A wide TV cabinet needs a member across the bottom of its front, tying the corner posts together and carrying two uprights and the edge of the floor panel. It is visible and must suit inexpensive rustic furniture.

Datum: cabinet centreline, front face, ground.
- Posts: inner faces 673 mm either side. Each has a mortise 39 high, 18 wide and 31 deep, centred 53.5 up and 35 back, its corners relieved for a square tenon.
- Uprights: centred 252.5 either side and 35 back, standing at height 82. Their tenons point down, 38.8 along the rail × 17.8 × 20 long.
- Floor panel: 18 thick, top at 82, front edge 58 back. It needs at least 10 mm of support.
- Doors close above, with lower edges at 85.
- Keep 20 mm clear above the ground.
- Load: 245 N down from each upright, and 225 N spread along the floor panel's front edge, half of what the floor carries.
- Routing is with an 8 mm cutter.
- Quantity: 100 a year.

Two loads of 245 N and the floor's 225 N on a 1346 mm span make this a beam first. I use pine 57 mm high and 70 deep, sawn and routed, which leaves 25 mm under it.

The weakest place is at an upright's mortise. The uprights bend the rail there with 245 × 420.5 = 103,000 N·mm, and the floor adds 225 / 1346 × 420.5 × 925.5 / 2 = 32,500 N·mm. Counting only the 36 mm of wood beneath it, the stress is 135,500 / (70 × 36² / 6) = 9.0 MPa, against about 18 for ordinary knotty pine.

Each end has a tenon 30 mm long, 38.8 high and 17.8 thick, with shoulders on all four sides to hide the mortise and hold the rail square. The upright mortises are 21 mm deep for 20 mm tenons. Their corners are relieved with the 8 mm cutter and their mouths chamfered.

Along the top rear edge runs a ledge 12 mm deep and 18 high. The floor drops onto it and finishes flush with the rail, so things slide out over the front without a lip.

CAD program (FreeCAD, mm):

```python
"""Lower front rail.

The origin is the middle of the rail, on the cabinet's centreline, 35 behind its front
face and 53.5 above the ground; y points to the rear and z up.
"""

import FreeCAD as App
import Part
from FreeCAD import Vector

WIDTH = 1460
POST = 57
FRAME = 70
BAY = 448
PLY = 18
FIT, END_ROOM = 0.2, 1  # play at the glue faces; room at sawn ends, so that shoulders close
MORTISE, SHOULDER, TENON, STUB = 18, 9, 30, 20
RELIEF, RELIEF_IN = 8, 2.5  # the cutter runs into each corner, so that square tenons seat
LEAD_IN = 2  # chamfer at the mouth of the case's mortises, under the shoulders
REBATE = 12
SPAN = WIDTH - 2 * POST
STILE_X = (BAY + POST) / 2


def centred_box(length, deep, high):
    return Part.makeBox(length, deep, high, Vector(-length / 2, -deep / 2, -high / 2))


def tenoned(length, deep, face, tenon):
    """A frame member along x with a four-shouldered tenon at each end."""
    return centred_box(length, deep, face).fuse(
        centred_box(length + 2 * tenon, MORTISE - FIT, face - 2 * SHOULDER - FIT)
    )


def mortise(face, tenon):
    width = face - 2 * SHOULDER
    depth = tenon + END_ROOM
    room = Part.makeBox(width, MORTISE, depth, Vector(-width / 2, -MORTISE / 2, -depth))
    reliefs = []
    for y in (-MORTISE / 2 + RELIEF_IN, MORTISE / 2 - RELIEF_IN):
        relief = Part.makeCylinder(RELIEF / 2, depth, Vector(-width / 2 + RELIEF_IN, y, -depth))
        reliefs += [relief, relief.rotated(Vector(0, 0, 0), Vector(0, 0, 1), 180)]

    mouth = centred_box(width + 2 * LEAD_IN, MORTISE + 2 * LEAD_IN, 2 * RELIEF_IN)
    upright = [e for e in mouth.Edges if e.BoundBox.ZLength > RELIEF_IN]
    mouth = mouth.makeFillet(RELIEF_IN + LEAD_IN, upright)
    bottom = [e for e in mouth.Edges if e.BoundBox.ZMax < 0]
    mouth = mouth.makeChamfer(RELIEF_IN, bottom)
    return room.multiFuse(reliefs + [mouth]).removeSplitter()


rail = tenoned(SPAN, FRAME, POST, TENON)
for x in (-STILE_X, STILE_X):
    rail = rail.cut(mortise(POST, STUB).translated(Vector(x, 0, POST / 2)))

# ledge for the floor
ledge = centred_box(SPAN, 2 * REBATE, 2 * PLY).translated(Vector(0, FRAME / 2, POST / 2))

result = rail.cut(ledge).removeSplitter()
Part.show(result)
```
